- A hinge pin for the joints of a robot thumb; each thumb has three.
- Datum: the joint's middle plane. The outer faces lie 9.05 mm to either side, each with a 90° countersink 3.9 mm across. Nothing may stand out of them.
- Fixed members have 3.00 mm holes, running ones 3.02 mm.
- At the worst joint an inner lug, 4.6 mm wide, sits between two cheeks and passes a sideways moment of 1.8 Nm into the pin.
- An M2 countersunk screw with a 3.8 mm head closes the far end. Tightening it must not clamp the joint.
- Slow swinging motion, greased.
- The pin must come out with hand tools.
- 3,000 a year.

Bending sets the strength. The lug's moment splits to both sides, so the pin sees 0.9 Nm. On a solid 2.99 mm shank that is 343 MPa, which calls for hardened steel: stainless 420, headed from wire, hardened and ground.

The ground shank leaves 0.03 mm in the running holes. A 90° head of 3.9 mm sinks into one countersink and has a 1.5 mm hexagon socket.

The pin is 16.9 mm long, 1.2 mm less than the 18.1 mm between the outer faces. The closing screw therefore tightens on the pin's own end, and the cheeks stay free.

Its M2 thread is 3.7 mm deep, and the drilling ends 5.4 mm from the pin's end. The lug begins 5.55 mm from there, so the pin is solid across the lug.

The closing screw's head sets the 1.2 mm. An M2 head of 3.8 mm is up to 1.2 mm high, the top 0.3 mm of it a straight rim. Over a pin that ends only 0.9 mm under the face, it would stand out by 0.3 mm.

The rim also needs a wider countersink at the screw's end. The head's cone, carried on up to the face, is 4.4 mm across; in a countersink of 3.9 mm the head would jam on the cheek before it reached the pin. The designers of the thumb's back cover and middle segment, in which the screws' heads lie, are asked to open the countersinks at that end to 4.6 mm, so that the rim sinks in clear of the cheek.

The part in build123d (millimetres):

```python
"""Pivot sleeve. z = 0 is the head's outer face, 9.05 mm from the joint's middle plane; the pin runs toward -z."""

import math
from functools import cache
from build123d import *

CUT = Mode.SUBTRACT
PITCH = {1.4: 0.3, 1.6: 0.35, 2: 0.4, 2.5: 0.45, 3: 0.5}  # ISO metric coarse
THUMB_HEAD, TIP_HEAD, SLEEVE_HEAD_D, SLEEVE_KEY = 9.05, 7.35, 3.9, 1.5  # from a joint's middle plane to its outer faces, for this pin and for a shorter one; the head's size and hexagon socket
SLEEVE_SHANK = 2.99
SLEEVE_THREAD = 3.7
SLEEVE_L, TIP_SLEEVE_L = (2 * head - 1.2 for head in (THUMB_HEAD, TIP_HEAD))  # the closing screw's head, up to 1.2 high, sinks in over the pin's end


def turned(point, angle, about=(0, 0)):
    """The point, given from `about`, turned counter-clockwise."""
    c, s = math.cos(math.radians(angle)), math.sin(math.radians(angle))
    return about[0] + point[0] * c - point[1] * s, about[1] + point[0] * s + point[1] * c


def heading(a, b):
    return math.degrees(math.atan2(b[1] - a[1], b[0] - a[0]))


def joined(corners):
    """A face from corners that are (point,) or (start, middle, end) of an arc."""
    edges = []
    for this, following in zip(corners, corners[1:] + corners[:1]):
        if len(this) == 3:
            edges.append(Edge.make_three_point_arc(*this))
        if math.dist(this[-1], following[0]) > 1e-6:
            edges.append(Edge.make_line(this[-1], following[0]))
    return Face(Wire(edges))


def outline(*points):
    """A polygon through (x, y) or (x, y, corner radius)."""
    points = list(points)
    if sum(a[0] * b[1] - a[1] * b[0] for a, b in zip(points, points[1:] + points[:1])) < 0:
        points.reverse()
    corners = []
    for before, p, after in zip(points[-1:] + points, points, points[1:] + points[:1]):
        if len(p) < 3 or not p[2]:
            corners.append((tuple(p[:2]),))
            continue
        come = heading(before, p)
        turn = (heading(p, after) - come + 180) % 360 - 180
        r, leg = math.copysign(p[2], turn), p[2] * math.tan(math.radians(abs(turn) / 2))
        centre = turned((-leg, r), come, p)
        corners.append(tuple(turned((0, -r), come + turn * k / 2, centre) for k in range(3)))
    return joined(corners)


def hexagon(across):
    return outline(*(turned((0, across / math.sqrt(3)), 60 * k) for k in range(6)))


def lathe(*points):
    """A half section (r, z), to revolve about z."""
    return Plane.XZ * outline(*points)


def hole(at, way, d, depth, sink=0, then=None, point=False, sunk=1):
    """A hole from `at` along `way`. sink: diameter of its 90 degree mouth, which may lie `sunk` under the skin; then: (d, depth) of a narrower part; point: it ends in a drill's point."""
    mouth = [(0, -sunk), (sink / 2, -sunk), (sink / 2, 0), (d / 2, (sink - d) / 2)] if sink else [(0, 0), (d / 2, 0)]
    last = then or (d, depth)
    steps = [(d / 2, depth), *([(last[0] / 2, depth), (last[0] / 2, last[1])] if then else []), (0, last[1] + point * last[0] * 0.3)]
    return Solid.revolve(Plane(at, z_dir=way) * lathe(*mouth, *steps), 360, Axis(at, way))


def tapped(at, way, d, depth):
    """A blind thread, drilled three pitches deeper."""
    return hole(at, way, d, depth, then=(d - PITCH[d], depth + 3 * PITCH[d]), point=True)


KEY_DEPTH = 0.7
THUMB_PIVOT = (SLEEVE_SHANK, SLEEVE_HEAD_D, SLEEVE_KEY, 2, SLEEVE_THREAD)


def female_screw_section(length, shank, head):
    r = shank / 2
    return [(0, 0), (head / 2, 0), (r, r - head / 2), (r, 0.15 - length), (r - 0.15, -length), (0, -length)]


def female_screw(length, shank, head, key, thread_d, depth):
    """A hardened pivot whose ground shank bears in both cheeks. A small screw tightens on its far end, and leaves the cheeks free."""
    with BuildPart() as part:
        revolve(lathe(*female_screw_section(length, shank, head)), Axis.Z)
        extrude(Rot(0, 0, 90) * hexagon(key), -KEY_DEPTH, mode=CUT)
        add(tapped((0, 0, -length), (0, 0, 1), thread_d, depth), mode=CUT)
    return part.part


@cache
def make_pivot_sleeve():
    return female_screw(SLEEVE_L, *THUMB_PIVOT)


result = make_pivot_sleeve()
```
